- Job: close the battery well from below on a robotic mower. A separate strap holds the battery, so this part carries none of its weight.
- Datum: centre of the well, on the plane where the part stops.
- Six posts end on that plane, 9.4 mm across, at (±101, ±30) and (0, ±54), each with an M4 thread.
- A foam seal, 192 × 98 mm outside and 6.5 mm wide, lies on the part. The well's lip, 188 × 94 mm, presses on it from 2 mm above the plane with about 140 N in all.
- The plane is 84 mm above the ground; keep at least 70 mm clear.
- Knocks from stones and roots, hose water, 0 to 45 °C.
- 12,000 a year, opened a few times in its life.

What matters is that the plate stays flat between its screws, or the foam loses its squeeze. I mould it in PA6-GF30, which is stiff and takes knocks from below.

The upper face is plain, 193 × 99 mm, so the whole seal lies on it. The plate is only 2.5 mm thick. Its stiffness comes from a rim on the underside, directly opposite the well's lip and reaching 8 mm below the sealing face, with four ribs across and two along. All of it stays 76 mm above the ground.

Six round ears, 13 mm across, bear on the posts, so the screws tighten solid and can't crush the foam. Each screw carries about 140 / 6 = 23 N of seal force. The holes are 4.5 mm for M4 and lie outside the seal, where they need no sealing of their own.

The model, in CadQuery:

```python
"""Battery hatch. z = 0 is the face that bears on the gasket; the centre of the well lies at x = 0, y = 64."""

import cadquery as cq

WALL = 2.5  # thickness of the plate and its ears
BATTERY_Y = 64
WELL_HALF = (94, 47)
HATCH_SCREWS = [(101, BATTERY_Y - 30), (101, BATTERY_Y + 30), (-101, BATTERY_Y - 30), (-101, BATTERY_Y + 30), (0, BATTERY_Y - 54), (0, BATTERY_Y + 54)]


def outline(grow=0):
    """The rounded outline of the well, moved outward by grow."""
    return cq.Sketch().rect(2 * (WELL_HALF[0] + grow), 2 * (WELL_HALF[1] + grow)).vertices().fillet(8 + grow)


def well_plane(z):
    return cq.Workplane("XY", origin=(0, BATTERY_Y, z))


ears = cq.Workplane("XY").pushPoints(HATCH_SCREWS).circle(13 / 2).extrude(-WALL, taper=3)
plate = well_plane(0).placeSketch(outline(2.5)).extrude(-WALL, taper=3)

rim = (
    well_plane(-1).placeSketch(outline()).extrude(-7, taper=1)
    .cut(well_plane(-1).placeSketch(outline(-1.9)).extrude(-7, taper=-1))
)

# straight ribs that thin from root to tip
cross_ribs = well_plane(-1).pushPoints([(x, 0) for x in (-70, -35, 35, 70)]).rect(1.7, 92).extrude(-6, taper=0.6)
long_ribs = well_plane(-1).pushPoints([(0, y) for y in (-22, 22)]).rect(186, 1.7).extrude(-5.5, taper=0.6)

hatch = (
    ears.union(plate)
    .union(rim)
    .union(cross_ribs)
    .union(long_ribs)
    .pushPoints(HATCH_SCREWS)
    .hole(4.5)
)

result = hatch
```
